Nine vertical light beams must each reach their own photodiode, without light leaking from one to the next. Datum: centre of this part's underside; mm.

- Beams: x 0, y -46.5 to 16.5 in steps of 9, and y 72. Each is about 3 wide on arrival.
- One plano-convex lens per beam, 6 diameter, f 10.
- Circuit board on top, M3 screws at (-4, -66), (0, -55.5), (0, 26) and (0, 51). It covers y -84 to 76.5. Each photodiode under it needs a space 12 x 7, with corners of radius 3, and 2.5 deep, long side along x.
- Support: two posts at y ±80, 8 diameter, with spigots 5.96 x 3. An M3 cap screw goes down through each.
- Walls at y ±86.5. Standard plates pass 3.65 below; the opening that they come through admits taller ones, up to 1 below.
- No alignment by hand is possible.
- 1,500 a year.

With no hand alignment, machined seats must place every lens and both spigots. That means milling a sawn aluminium bar, 170 x 16 x 12, then anodising it black against stray light. Light bores, lens seats and photodiode pockets come from one set-up; the spigot seats, on the underside, need a second.

Each beam enters a 5 mm pupil, wide enough for a 3 mm beam. Above it, a 6.1 bore starting 2 mm up gives the lens a ledge to be bonded on. At the top, a 12 x 7 pocket encloses the photodiode. At 9 mm pitch these pockets leave 2 mm of metal between neighbours, which blocks crosstalk.

The spigots enter 6 mm seats 3.5 deep, so the posts' shoulders, not their ends, set the height. The cap screws sink 4 mm, because the board lies over one of them. The board's four screws thread straight into the bar.

CAD program (CadQuery, mm):

```python
"""Upper optical bar. A lens and a shielded well for each photodiode."""

import cadquery as cq

PITCH = 9
ROWS = 8
PLATE_Y = -15
SMALL_R = 3
REFERENCE_Y = 72
BEAMS = [PLATE_Y + PITCH * (k - (ROWS - 1) / 2) for k in range(ROWS)] + [REFERENCE_Y]  # eight in a row, and one apart
BAR_L = 170
BAR_W = 16
UPPER_H = 12
LENS_D = 6
LENS_SEAT = 2
PUPIL_D, DIODE_WELL, DIODE_H = 5, (12, 7), 2.5
SPACER_Y = (-80, 80)
SPIGOT_D = 6
SPIGOT_L = 3
HEAD_SINK = 4
SCREEN_HOLES = [(0, y) for y in (-55.5, 26, 51)]
DETECTOR_HOLES = [(-4, -66), *SCREEN_HOLES]

beams, spacers = [(0, y) for y in BEAMS], [(0, y) for y in SPACER_Y]

wells = (
    cq.Workplane("XY", origin=(0, 0, UPPER_H - DIODE_H))
    .pushPoints(beams)
    .box(*DIODE_WELL, DIODE_H, centered=(True, True, False))
    .edges("|Z")
    .fillet(SMALL_R)
)
spigots = cq.Workplane("XY").pushPoints(spacers).circle(SPIGOT_D / 2).extrude(SPIGOT_L + 0.5)

bar = (
    cq.Workplane("XY")
    .box(BAR_W, BAR_L, UPPER_H, centered=(True, True, False))
    .faces(">Z")
    .workplane(origin=(0, 0, UPPER_H))
    .pushPoints(beams)
    .cboreHole(PUPIL_D, LENS_D + 0.1, UPPER_H - LENS_SEAT)
    .pushPoints(spacers)
    .cboreHole(3.4, 6.1, HEAD_SINK)
    .pushPoints(DETECTOR_HOLES)
    .hole(3)
    .cut(wells)
    .cut(spigots)
)

result = bar
```
